Please design the side member of a robot's lower arm. Two run in parallel, left and right, and one part number should serve both: 200 a year.

Datum: the shoulder axis, x toward the elbow axis at 345 mm, y up when the arm reaches forward.
- At each axis a 58 mm hub meets the inner face. It has six M5 threads on a 34 mm circle, the first 30° off the x line, and two 5 mm dowels at ±18.5 mm on that line, standing 10 mm proud.
- A cross member between the pair has M6 threads at (152.6, 0.3) and (125.4, -12.3).
- Two cables run along the outer face of the left member. Their clamps need M4 threads at x 170 and 285, and no screw head may rub the cables.

Each member takes 125 N m of bending in its own plane at the peak. It works in rain and gets knocked.

In-plane bending rules, so I use a flat bar on edge: 42 mm deep and 10 mm thick, in 6061-T6. The weakest section runs through the lower cross-member hole. There 125 N m gives about 65 MPa, roughly a quarter of yield.

The 10 mm also covers the dowels' full length. If they carried all the torque they would press with 3.4 kN each, or 68 MPa. It gives the M4 clamp threads enough depth too.

The ends grow to 47 mm rounds, since an M5 cap head on the 34 mm circle reaches 21.3 mm out and would overhang a 42 mm bar.

The cross-member holes are countersunk on one face only. On the left that face looks outward and the heads lie flush under the cables; on the right it looks inward. The outline is laser-cut, then drilled, reamed and tapped.

CAD program (CadQuery, mm):

```python
"""Strut."""

from math import cos, radians, sin
import cadquery as cq

CLEARANCE = {2: 2.4, 3: 3.4, 4: 4.5, 5: 5.5, 6: 6.6, 8: 9}
STRUT_L = 345
STRUT_W = 42
STRUT_T = 10
HUB_PCD = 34
CROSS_AT, CROSS_TILT, CROSS_BOLTS, STRUT_CLAMPS = (139, -6), 25, (-15, 15), (170, 285)


def polar(r, angle, centre=(0, 0)):
    return (centre[0] + r * cos(radians(angle)), centre[1] + r * sin(radians(angle)))


def bolt_circle(pcd, count, start=0, centre=(0, 0)):
    return [polar(pcd / 2, start + 360 * k / count, centre) for k in range(count)]


def shifted(points, by):
    return [(x + by[0], y + by[1]) for x, y in points]


HUB_DOWELS = [(-18.5, 0), (18.5, 0)]
CROSS = cq.Plane(origin=(*CROSS_AT, 0), xDir=(*polar(1, CROSS_TILT), 0), normal=(0, 0, -1))

hubs = cq.Workplane("XY").pushPoints([(0, 0), (STRUT_L, 0)]).circle(47 / 2).extrude(STRUT_T)

part = (
    cq.Workplane("XY")
    .box(STRUT_L, STRUT_W, STRUT_T, centered=(False, True, False))
    .union(hubs)
    .faces(">Z")
    .workplane(origin=(0, 0, STRUT_T))
    .pushPoints(bolt_circle(HUB_PCD, 6, 30) + bolt_circle(HUB_PCD, 6, 30, (STRUT_L, 0)))
    .hole(5.5)
    .pushPoints(HUB_DOWELS + shifted(HUB_DOWELS, (STRUT_L, 0)))
    .hole(5.05)
    .pushPoints([(u, 0) for u in STRUT_CLAMPS])
    .hole(4)
)

# For ISO 10642 heads.
part = (
    part.copyWorkplane(cq.Workplane(CROSS))
    .pushPoints([(u, 0) for u in CROSS_BOLTS])
    .cskHole(CLEARANCE[6], 2.24 * 6, 90)
)

result = part
```
